Users of a syringe pump lift a sprung clamp with this knob, often in wet gloves, and swing it aside. The knob sits on a flat clamp plate, 18.5 mm wide, and holds it down on its post. An M4 stub of the post stands 5.8 mm above the plate, on the knob's axis. The spring resists with 7 to 16 N over the lift, and the pull is straight up. Swinging takes only a few newtons, but it mustn't unscrew the knob. It is wiped with 70% ethanol. With two on every pump, we need 2,400 a year.

A straight pull with wet gloves needs an edge to hook under, since friction on a smooth cylinder can't be relied on. I give the knob a head 20 mm across and 6 high on a neck 12 mm across and 4 high. That leaves a ledge 4 mm wide all round, with 0.8 mm chamfers on both rims of the head.

The neck's flat end clamps the plate to the post. The M4 hole is 8 mm deep, so the 5.8 mm stub can't bottom before the plate is tight, and 2 mm of metal closes the top against liquid. Threadlocker keeps it from unscrewing when the clamp is swung.

Every surface is round about one axis, so it is turned from 6061 bar: neck and thread first, then the top. Anodising protects it from wiping.

CAD program (FreeCAD, mm):

```python
"""Knob."""

import FreeCAD as App
import Part
from FreeCAD import Vector

KNOB_D = 20
KNOB_T = 6
KNOB_CHAMFER = 0.8
NECK_D = 12
NECK_H = 4

neck = Part.makeCylinder(NECK_D / 2, NECK_H)
knob = Part.makeCylinder(KNOB_D / 2, KNOB_T, Vector(0, 0, NECK_H))
rims = [e for e in knob.Edges if isinstance(e.Curve, Part.Circle)]
knob = knob.makeChamfer(KNOB_CHAMFER, rims)
bore = Part.makeCylinder(4 / 2, NECK_H + KNOB_T - 2)

result = neck.fuse(knob).cut(bore).removeSplitter()
Part.show(result)
```
